To stop a robot joint, two Ø4 pins rise between the teeth of a ratchet on the motor shaft; this part carries them, opposite each other on Ø37, and 3,000 are wanted a year. It slides 2.2 mm along four Ø4 guide pins on the same circle, 45° from the stop pins, lifted by a Ø5.2 spring round each and pushed down by a fork whose two arms bear 22.3 to 23.5 mm from the axis, on the line square to the stop pins. A Ø29.2 hub turns in the middle, released it hovers just over a fixed ring of Ø45 bore, and after a catch's first jerk the ratchet pushes the stop pins sideways 3.3 mm above the part's mid-plane with 5 N·m in all. The jerk itself bends them to 730 MPa.

The pins are short and the part must be thin and light to snap up quickly, so it is a flat ring, laser-cut from 1.9 mm quenched and tempered 42CrMo4 strip, with the holes drilled and reamed.

The stop pins decide the material. After a catch's first jerk each takes 5 / (2 × 0.0185) = 135 N at 3.3 mm, so the edges of its 1.9 mm hole see about 6 × 446 / (4 × 1.9²) = 185 MPa from the tilt and 135 / (4 × 1.9) = 18 from the push, 203 in all. Mild steel, which yields at about 235 MPa, would just bear that, but not the jerk itself, which is fourteen times harder: to bend a Ø4 pin to 730 MPa takes 730 × π × 4³ / 32 = 4,590 N·mm at the part's face. That is 3.3 - 0.95 = 2.35 mm below the push, which is then 4,590 / 2.35 = 1,950 N and tilts the pin about the mid-plane with 1,950 × 3.3 = 6,440 N·mm. Even when the hole has yielded through its whole depth, its wall must bear 4 × 6,440 / (4 × 1.9²) = 1,780 MPa, and the push brings that to about 1,820. Such a wall bears about 1.5 times the steel's tensile strength, so soft 42CrMo4 strip, at some 650 MPa, would let the pins work loose. The strip is therefore quenched and tempered to between 1,250 and 1,400 MPa, about 40 to 44 HRC, so that the wall bears at least 1,875. This is done before cutting, so that the ring stays flat and the reamed holes keep their size; the drills and reamers must then be carbide.

The outside is Ø48.6. That puts metal under the whole width of the fork's arms and overlaps the fixed ring by 1.8 mm, so the part can't tip into the bore when it is pushed down. The Ø30.6 bore clears the hub by 0.7 mm.

Guide holes are Ø4.3, loose enough to slide without oil, yet small enough for the springs to seat round them. The stop pins are pressed into Ø4 holes.

CAD program (CadQuery, mm):

```python
"""Engaging plate, released; z = 0 is the underside of the fixed ring, which is 1.52 thick."""

import cadquery as cq

# 42CrMo4 strip, quenched and tempered to 1250 to 1400 MPa before it is cut
ENGAGE_SHEET, ENGAGE_R, ENGAGE_BORE, GUIDE_HOLE = 1.9, 24.3, 15.3, 4.3
PIN_CIRCLE = 18.5
PIN_D = 4
GUIDES = 4
STOPS = 2
ENGAGE_Z = 1.6

plate = (
    cq.Workplane("XY", origin=(0, 0, ENGAGE_Z))
    .circle(ENGAGE_R)
    .circle(ENGAGE_BORE)
    .polarArray(PIN_CIRCLE, 45, 360, GUIDES)
    .circle(GUIDE_HOLE / 2)
    .polarArray(PIN_CIRCLE, 0, 360, STOPS)
    .circle(PIN_D / 2)
    .extrude(ENGAGE_SHEET)
)

result = plate
```
